Four pawls in a bicycle freehub need a light push to flick their tips out after every ratchet tooth. One spring serves all four. Radii are from the hub's axis.

- It lies in a groove 1.2 mm wide, floor at radius 11.0, round a body of radius 12.5.
- Ratchet crests pass at radius 12.7; it must never reach them.
- It presses inward on the pawls' tails, at radius 11.4 with the tips out and 11.7 with them folded.
- A 2 mm radial hole, bottom at radius 8.0, is there to stop it creeping round. Measured from the hole, the tails lie at 52°, 142°, 232° and 322°.
- It is opened over the body to fit.
- It works in grease, 20 strokes per turn when coasting.
- 50,000 a year.

An open ring of spring wire presses on all four tails at once and needs no separate fixing. The wire is 0.8 mm, which moves freely in the 1.2 mm groove. With the pawls out, the ring sits at a mean radius of 11.8 mm, so its inside touches the tails at 11.4. With them folded its outside reaches about 12.5, still 0.2 mm under the crests.

With the pawls out, the ring covers 330°. Its free end stops 21° short of the hole and 17° past the last tail, so no pawl can drop into the gap. The other end turns inward round a 1.6 mm bend into a straight tang that reaches radius 8.5, half a millimetre off the bottom of the hole.

The wire is bent tighter than it sits on the pawls, and that difference gives the push. A ring bent to its seated size would push on folded pawls, but its push would fade to nothing as the tips came out. So the model draws the free ring, which closes 15° further: 345° at a mean radius of 11.3 mm, from the same length of wire.

The model, in OpenSCAD:

```openscad
// Pawl spring, drawn free.

$fn = 96;

WIRE_D = 0.8;
TANG_R = 1.6;
TANG_L = 1.6;
SEATED_R = 11.8;  // on the pawls, with their tips out
SEATED_ARC = 330;
SPRING_PRELOAD = 15;  // degrees by which the free ring closes further
SPRING_ARC = SEATED_ARC + SPRING_PRELOAD;
SPRING_R = SEATED_R * SEATED_ARC / SPRING_ARC;  // from the same length of wire
TANG_KNEE = sqrt(pow(SPRING_R - TANG_R, 2) - pow(TANG_R, 2));
TANG_BEND = 90 + asin(TANG_R / (SPRING_R - TANG_R));

knee_end = 180 + TANG_BEND;  // where the knee runs into the spring's circle
lap = 0.5;  // degrees by which the knee overlaps its neighbours

module wire() {
    circle(d = WIRE_D, $fn = 48);
}

module bend(r, start, arc) {
    rotate(start)
        rotate_extrude(angle = arc, $fn = 360)
            translate([r, 0])
                wire();
}

module spring() {
    // tang
    translate([0, -TANG_KNEE, 0])
        rotate([-90, 0, 0])
            linear_extrude(height = TANG_L)
                wire();

    // knee
    translate([TANG_R, -TANG_KNEE, 0])
        bend(TANG_R, 180 - lap, TANG_BEND + 2 * lap);

    // ring
    bend(SPRING_R, knee_end, SPRING_ARC);
}

spring();
```
